This pedestal holds a shaft bearing above a conveyor frame. Positions are from the bearing's centre.

- Centre 95 mm above the frame, within 0.3. Two M14 bolts 127 mm apart; their holes may be 3 mm out along that line.
- The bearing is one piece with a 72 mm spherical outside, 20 mm wide. Its inner ring, 46.8 mm across with 0.5 mm chamfers, reaches 25.4 mm forward and 17.5 mm rearward. It must tilt 2 degrees, keep its angle, and be changed with a bar.
- It takes grease through a 1.5 mm hole on top, 5.7 mm forward. A 3 mm pin on its side, 4.5 mm rearward, reaches radius 37.2 and must limit creep.
- Grease nipple on top: 1/4-28 taper thread 9.1 mm long, top 2.2 mm kept free.
- A hex key, 4.6 mm over corners, works radially 18.4 mm forward.
- 2.5 kN down or sideways; 12 kN downward shock. Dusty, damp.
- Under 1.9 kg. 20,000 a year.

Cast iron in sand suits a ribbed shape at 20,000 a year. The mould parts in the middle plane, so the sides carry 1.5 degrees of draft. Two ribs and a 10 mm web carry the load; a solid block would pass 1.9 kg.

The seat is turned to 71.995 mm, a hair tight on the sphere, so the bearing keeps its angle. Two slots, 23 mm high and open to the rear, let the bearing in edgewise. They run 2.5 mm past centre, so that it reaches the seat even where the cast walls stray a little, and their walls stop the pin.

A 3 mm groove, 5.7 mm forward, leads grease round the seat. The nipple port is only 4 mm forward: it still cuts the groove and keeps 3.3 mm of iron to the front dish.

The head is 30 mm wide, which leaves the key 1.1 mm while the bearing stands square. At 2 degrees of tilt the key leans 1.5 mm at the rim and touches it on one side; the shaft must then be turned until the screw stands where the gap is open. Bolt slots of 23 × 17 mm let an M14 bolt move 4.5 mm each way along the frame. The soles are milled to set the height.

CAD program (CadQuery, mm):

```python
"""Housing. The origin is on the frame, 95 below the bearing's centre; forward is -Y, up is +Z."""

import math

import cadquery as cq

CENTRE_H, LENGTH, BASE_W = 95, 166, 60
HEAD_R, HEAD_W = 45, 30  # a key in a set screw passes 1 in front of the head
RIB_IN, RIB_LEAN, FLARE_H = 33, 1.5, 52
ARCH_R, ARCH_CORNER = 43, 5
FOOT_IN, HEEL_H, TOE_H, TOE_R = 24, 18.5, 15, 5
WEB_T, WEB_Z, WEB_R = 10, 5.5, 1.5
DISH_D, DISH_SLOPE = 77, 12
PAD_L, PAD_W, PAD_H, PAD_SLOPE = 38, 32, 18, 25
BOLT_PITCH, SLOT_L, SLOT_W = 127, 23, 17
HOLLOW_X, HOLLOW_L, HOLLOW_W, HOLLOW_H = 55, 44, 24, 4  # relief under each foot, narrower than the bolt's washer
DRAFT, EDGE_R, CORNER_R, ROOT_R = 1.5, 2, 3.5, 3
SPHERE_D, SEAT_W = 72, 21  # ISO 3228 spherical seat, J7
SEAT_GRIP = 0.005  # inserts are matched to seats, 0 to 0.01 tight: a bar swings them, and they stay
SEAT_D = SPHERE_D - SEAT_GRIP
LOADING_W, LOADING_R, LOADING_PAST = 23, 39, 2.5  # loading slots, open to the rear
GREASE_Y, GROOVE_W, GROOVE_R = 5.7, 3, 36.8  # grease groove in the seat
PORT_Y = 4  # the port runs through into the seat and cuts the groove
PORT_D = 6.35
PORT_DEPTH = 10
PORT_MOUTH = 7
SPOT_D, SPOT_Z = 13, 139
INSERT = cq.Plane(origin=(0, 0, CENTRE_H), xDir=(1, 0, 0), normal=(0, -1, 0))


def arch(sole, inset=0):
    """Front outline of head, ribs and feet, drawn in by the inset; the feet reach down to z = sole."""
    lean = math.radians(RIB_LEAN)
    slope = math.atan((HEEL_H - TOE_H) / (LENGTH / 2 - FOOT_IN))
    head_r, arch_r = HEAD_R - inset, ARCH_R - inset
    heel_x, rib_x, toe_x = FOOT_IN + inset, RIB_IN + inset, LENGTH / 2 - inset
    head_x, head_z = head_r * math.cos(lean), CENTRE_H - head_r * math.sin(lean)

    def foot_top(x):
        return HEEL_H - (x - FOOT_IN) * math.tan(slope) - inset / math.cos(slope)

    rib = (head_z - foot_top(head_x)) / (math.cos(lean) + math.sin(lean) * math.tan(slope))
    right = [
        (rib_x, CENTRE_H - math.sqrt(arch_r**2 - rib_x**2)),
        (rib_x, foot_top(rib_x)),
        (heel_x, foot_top(heel_x)),
        (heel_x, sole + inset),
        (toe_x, sole + inset),
        (toe_x, foot_top(toe_x)),
        (head_x - rib * math.sin(lean), head_z - rib * math.cos(lean)),
        (head_x, head_z),
    ]
    left = [(-x, z) for x, z in reversed(right)]
    outline = (
        cq.Workplane()
        .polyline(right)
        .threePointArc((0, CENTRE_H + head_r), left[0])
        .polyline(left[1:], includeCurrent=True)
        .threePointArc((0, CENTRE_H - arch_r), right[0])
        .close()
        .val()
    )

    middle = (FOOT_IN + RIB_IN) / 2
    arch_corners = cq.selectors.BoxSelector((-HEAD_R, FLARE_H, -1), (HEAD_R, CENTRE_H - HEAD_R / 2, 1))
    heels = cq.selectors.BoxSelector((-middle, TOE_H + 1, -1), (middle, HEEL_H + 1, 1))
    rib_roots = cq.selectors.BoxSelector((-HEAD_R, TOE_H + 1, -1), (HEAD_R, HEEL_H + 1, 1)) - heels
    return (
        cq.Sketch()
        .face(outline)
        .reset()
        .vertices(arch_corners)
        .fillet(ARCH_CORNER + inset)
        .reset()
        .vertices(heels)
        .fillet(CORNER_R - inset)
        .reset()
        .vertices(rib_roots)
        .fillet(CORNER_R + inset)
        .reset()
    )


def creases(body):
    """The edges at which two faces meet at an angle."""
    for edge in body.edges().vals():
        middle = edge.positionAt(0.5)
        normals = [face.normalAt(middle) for face in edge.ancestors(body.val(), "Face").Faces()]
        if len(normals) == 2 and math.degrees(normals[0].getAngle(normals[1])) > 10:
            yield edge


def pad():
    """The washer's seat on the right foot; it runs into the rib."""
    inner = BOLT_PITCH / 2 - (BOLT_PITCH - RIB_IN - HEAD_R) / 2
    outer = (BOLT_PITCH + PAD_L) / 2
    return (
        cq.Workplane("XY", origin=(0, 0, TOE_H - 1))
        .moveTo(inner, -PAD_W / 2)
        .lineTo(outer - PAD_W / 2, -PAD_W / 2)
        .threePointArc((outer, 0), (outer - PAD_W / 2, PAD_W / 2))
        .lineTo(inner, PAD_W / 2)
        .close()
        .extrude(PAD_H - TOE_H + 1, taper=PAD_SLOPE)
        .faces(">Z")
        .edges()
        .fillet(ROOT_R)
    )


def pedestal():
    """The solid outside of the casting; its feet run on below the mounting plane."""
    sole, top = -TOE_H, CENTRE_H + HEAD_R + 1

    # the front half, with draft from the middle plane
    depth = BASE_W / 2 + 1
    front = arch(sole, depth * math.tan(math.radians(DRAFT)))
    body = (
        cq.Workplane("XZ")
        .placeSketch(arch(sole), front.moved(cq.Location(cq.Vector(0, 0, depth))))
        .loft(ruled=True)
    )

    # the ribs flare out to the width of the feet
    side = (
        cq.Workplane("YZ", origin=(-LENGTH, 0, 0))
        .moveTo(0, top)
        .lineTo(-HEAD_W / 2, top)
        .lineTo(-HEAD_W / 2, FLARE_H)
        .tangentArcPoint((-BASE_W / 2, HEEL_H), relative=False)
        .lineTo(-BASE_W / 2, sole - 1)
        .lineTo(0, sole - 1)
        .close()
        .extrude(2 * LENGTH)
        .edges(cq.selectors.NearestToPointSelector((0, -BASE_W / 2, HEEL_H)))
        .fillet(CORNER_R)
    )
    body = body.intersect(side)
    body = body.edges("<Y").filter(lambda e: abs(e.Center().x) > LENGTH / 2 - TOE_R).fillet(TOE_R)
    rims = [e for e in creases(body) if e.Center().y < -1 and e.Center().z > sole + 1]
    body = body.newObject(rims).fillet(EDGE_R)

    # web
    web = (
        cq.Workplane()
        .box(RIB_IN + HEAD_R, WEB_T / 2, CENTRE_H, centered=(True, False, False))
        .translate((0, -WEB_T / 2, WEB_Z))
        .edges("|X and <Y and <Z")
        .fillet(WEB_R)
    )
    body = (
        body.union(web)
        .edges(cq.selectors.BoxSelector((-HEAD_R, -WEB_T / 2 - 0.1, 0), (HEAD_R, -0.1, CENTRE_H)))
        .edges("not |X")
        .fillet(ROOT_R)
    )

    # dish round the insert
    dish_depth = (HEAD_W - SEAT_W) / 2
    dish = cq.Solid.makeCone(
        DISH_D / 2,
        DISH_D / 2 - dish_depth * math.tan(math.radians(DISH_SLOPE)),
        dish_depth,
        cq.Vector(0, -HEAD_W / 2, CENTRE_H),
        cq.Vector(0, 1, 0),
    )
    body = (
        body.cut(cq.Workplane(obj=dish))
        .edges(
            cq.selectors.BoxSelector(
                (-1, -HEAD_W / 2 - 1, CENTRE_H - 1), (1, -SEAT_W / 2 + 1, CENTRE_H + 1)
            )
        )
        .fillet(EDGE_R)
    )

    body = body.mirror("XZ", (0, 0, 0), union=True)
    return body.union(pad()).union(pad().mirror("YZ", (0, 0, 0)))


def foot_hollow():
    """Bolt slot and relief of the right foot."""
    height = HOLLOW_H + CORNER_R
    relief = (
        cq.Workplane("XZ", origin=(HOLLOW_X, 0, HOLLOW_H - height / 2))
        .placeSketch(cq.Sketch().rect(HOLLOW_L, height).vertices().fillet(CORNER_R))
        .extrude(HOLLOW_W / 2, taper=DRAFT)
        .faces("<Y")
        .edges()
        .fillet(EDGE_R)
        .mirror("XZ", (0, 0, 0), union=True)
    )
    slot = cq.Workplane("XY", origin=(BOLT_PITCH / 2, 0, 0)).slot2D(SLOT_L, SLOT_W).extrude(PAD_H + 1)
    return relief.union(slot)


def loading_slots(reach):
    """The room through which the insert enters edgewise, up to y = reach."""
    x, z = math.sqrt(LOADING_R**2 - (LOADING_W / 2) ** 2), LOADING_W / 2
    return (
        cq.Workplane(INSERT)
        .workplane(offset=LOADING_PAST)
        .moveTo(-x, -z)
        .lineTo(x, -z)
        .threePointArc((LOADING_R, 0), (x, z))
        .lineTo(-x, z)
        .threePointArc((-LOADING_R, 0), (-x, -z))
        .close()
        .extrude(-reach - LOADING_PAST)
        .edges("|Y")
        .fillet(ROOT_R)
        .faces("<Y")
        .edges()
        .fillet(EDGE_R)
    )


below = cq.Workplane().rect(2 * LENGTH, 2 * BASE_W).extrude(-2 * TOE_H)
seat = cq.Workplane(INSERT).transformed(rotate=(0, 0, -90)).sphere(SEAT_D / 2)
groove = cq.Workplane(INSERT).workplane(offset=GREASE_Y - GROOVE_W / 2).circle(GROOVE_R).extrude(GROOVE_W)
port = cq.Workplane("XY", origin=(0, -PORT_Y, SPOT_Z))
spot = cq.Workplane("XY", origin=(0, -PORT_Y, SPOT_Z)).circle(SPOT_D / 2).extrude(PORT_DEPTH)

housing = (
    pedestal()
    .cut(below)
    .cut(foot_hollow())
    .cut(foot_hollow().mirror("YZ", (0, 0, 0)))
    .cut(loading_slots(HEAD_W))
    .cut(seat)
    .cut(groove)
    .cut(spot)
    .copyWorkplane(port)
    .cskHole(PORT_D, PORT_MOUTH, 90, PORT_DEPTH)
)

result = housing
```
